- Job: frame the mouth under a robot cleaner's sweeping roller, carry the floating housing on the floor, and keep the roller in place. Users take it off by hand to remove hair.
- Datum: the floor under the roller's axis; x from the robot's middle, y rearward.
- Roller: 40.6 mm across, axis at z = 20, from x = −77 to 80.
- The roller's end disc, 24 mm across, has its outer face at x = 82.1 and must not move outward. A block 13.6 mm wide in y continues behind it.
- Housing: underside at z = 7, from x = −81 to 91; end wall from x = 88 to 91; rear wall from y = 28.3 to 30.3. Four ledges, 14 mm long, face up at z = 10, x = ±54; their outer edges are at y = −24.6 and 31.3. The housing swings up and down on pins at y = −54, z = 13.9.
- A rubber lip, 0.8 mm thick and 11.6 mm wide, is bonded on at 45°, from y = 19, z = 8.3 forward to the floor.
- Loads: about 3 N on the floor; up to 46 N of push against door strips.
- 100,000 a year.

This piece slides over floors, meets door strips and comes off often. PC-ABS is tough enough for the blows and springy enough for latches, and moulding forms those in one piece with the frame.

The plate is 2.2 mm thick round an opening of 158 × 32 mm. At the plate's upper face the roller is 31.2 mm wide, so it just clears. Two skids, 3 mm wide at x = ±74.5, reach the floor and hold the plate 4.8 mm above it. The front edge rises at 45° to z = 11, so a strip lifts the housing.

Two tongues hook over the front ledges. A push from ahead presses them against the housing, not off it. The guard then swings up, and two latches, 12 mm wide, click over the rear ledges. Windows beside them, with 3.2 mm free ahead of each latch, admit a fingernail and the steel that forms the hooks.

Two ribs stand 0.3 mm behind the roller's end disc and keep it in. Two more embrace the housing's rear wall. A 45° seat carries the rubber lip.

The part in CadQuery (millimetres):

```python
"""Roller guard. Two tongues hook on at the front; it swings up, and two latches click at the rear.

Here the roller's axis lies at y = -30, so each y is the brief's less 30; x and z are the brief's.
"""

import cadquery as cq

WALL = 3
RIB_DRAFT = 0.6
ROLLER = (-30, 20)
ROLLER_X = (-77, 80)
HOOD_R, HOOD_X, Z_HOOD, MOUTH = 23.3, (-81, 91), 7, 32
GUARD_HOOK_X = 54
GUARD_HOOK_W = 12
Z_GUARD_CATCH = 10
SKID_X = 74.5
GUARD_Y, GUARD_BARB = (ROLLER[0] - HOOD_R - 1.3, 1.3), 0.75  # the edges of the housing's catches
SCRAPER_TOP = (ROLLER[0] + MOUTH / 2 + 3, 8.3)
SIDES = (1, -1)


def prism(corners, x0=-100, x1=100):
    """A section of (y, z) corners drawn out from x0 to x1."""
    return cq.Workplane("YZ", origin=(x0, 0, 0)).polyline(corners).close().extrude(x1 - x0)


def block(x0, x1, y0, y1, z0, z1, draft=0):
    """A rectangle drawn out from z0 to z1; with draft it narrows toward z1."""
    return (
        cq.Workplane("XY", origin=((x0 + x1) / 2, (y0 + y1) / 2, z0))
        .rect(x1 - x0, y1 - y0)
        .extrude(z1 - z0, taper=draft)
    )


def across_x(section, x, wide, z0, z1):
    """The stretch of a section that is centred on x, with its ends drafted from z0 toward z1."""
    return section.intersect(
        block(x - wide / 2, x + wide / 2, ROLLER[0] - 45, ROLLER[0] + 45, z0, z1, RIB_DRAFT)
    )


(x0, x1), (front, rear), low = HOOD_X, GUARD_Y, Z_HOOD - 2.2
(left, right), (top_y, top_z) = (ROLLER_X[0] - 0.5, ROLLER_X[1] + 0.5), SCRAPER_TOP
catch = Z_GUARD_CATCH + 0.05

plate = prism([
    (front - 1, low), (rear + 5, low), (rear + 6.6, Z_HOOD - 0.8), (rear + 6.6, Z_HOOD),
    (front + 0.9, Z_HOOD), (front + 0.9, Z_HOOD - 0.4), (front - 1, Z_HOOD - 0.4),
    (front - 1.2, Z_HOOD + 0.4), (front - 4.8, 11), (front - 6.4, 11), (front - 6.4, 10.2),
])  # with a ramp for sills
tongue = prism([
    (front - 0.2, Z_HOOD - 1), (front - 0.15, catch), (front + GUARD_BARB, catch),
    (front + GUARD_BARB, catch + 0.4), (front - 0.1, catch + 2.2), (front - 2.4, catch + 2.2),
    (front - 2.6, Z_HOOD + 1), (front - 1.4, Z_HOOD - 1),
])
latch = (
    prism([
        (rear + 0.25, low - 0.8), (rear + 1.45, low - 0.8), (rear + 1.6, catch + 4.1),
        (rear + 2.95, catch + 4.1), (rear + 3.9, Z_HOOD), (rear + 5.1, Z_HOOD),
        (rear + 4, catch + 5.3), (rear + 0.4, catch + 5.3), (rear + 0.3, catch + 3),
        (rear - GUARD_BARB, catch + 0.5), (rear - GUARD_BARB, catch), (rear + 0.15, catch),
    ])
    .edges("|X").edges(">>Z[-2]").fillet(0.6)
    .edges("|X").edges(">Z").fillet(1.5)
)
skid = (
    prism([(-12.6, low), (-4.4, 0), (-0.5, 0), (rear + 5, low)])
    .edges("|X").edges("<Z").fillet(4)
)  # rides on the floor

middle, length = (x0 + x1) / 2 + 0.1, x1 - x0 - 0.2
guard = across_x(plate, middle, length, Z_HOOD, 0).union(across_x(plate, middle, length, Z_HOOD, 20))
guard = guard.cut(block(left, right, ROLLER[0] - MOUTH / 2, ROLLER[0] + MOUTH / 2, low, Z_HOOD))

# the scraper's seat
guard = guard.union(block(left + 0.2, right - 0.2, top_y - 1.4, top_y + 1, Z_HOOD, top_z, RIB_DRAFT))
guard = guard.cut(prism([SCRAPER_TOP, (top_y - 4, top_z), (top_y - 4, top_z - 4)], left, right))

# keep the roller from sliding outward
for y in (ROLLER[0] - 9.8, ROLLER[0] + 8.1):
    guard = guard.union(
        block(ROLLER_X[1] + 2.4, x1 - WALL - 0.4, y - 0.9, y + 0.9, Z_HOOD, ROLLER[1] - 3, RIB_DRAFT)
    )

# the housing's rear wall sits between these
for y in (rear - 4.2, rear):
    guard = guard.union(
        block(x0 + 0.3, x1 - WALL - 0.3, y - 0.7, y + 0.7, Z_HOOD, Z_HOOD + 2, RIB_DRAFT)
    )

# Under each tongue of the guard for the steel that forms it, and round each latch for a fingernail.
half = GUARD_HOOK_W / 2
for s in SIDES:
    x = s * GUARD_HOOK_X
    guard = guard.cut(
        block(x - half - 0.2, x + half + 0.2, front - 0.2, front + 1.4, low, Z_HOOD + 2)
    ).cut(
        block(x - half - 1.2, x + half + 1.2, rear - 3, rear + 3.9, low, Z_HOOD + 2)
    )

for s in SIDES:
    for section, z0, z1 in ((tongue, low, 20), (latch, Z_HOOD, 20), (latch, Z_HOOD, 0)):
        guard = guard.union(across_x(section, s * GUARD_HOOK_X, GUARD_HOOK_W, z0, z1))
    guard = guard.union(across_x(skid, s * SKID_X, 3, low, -1))

result = guard
```
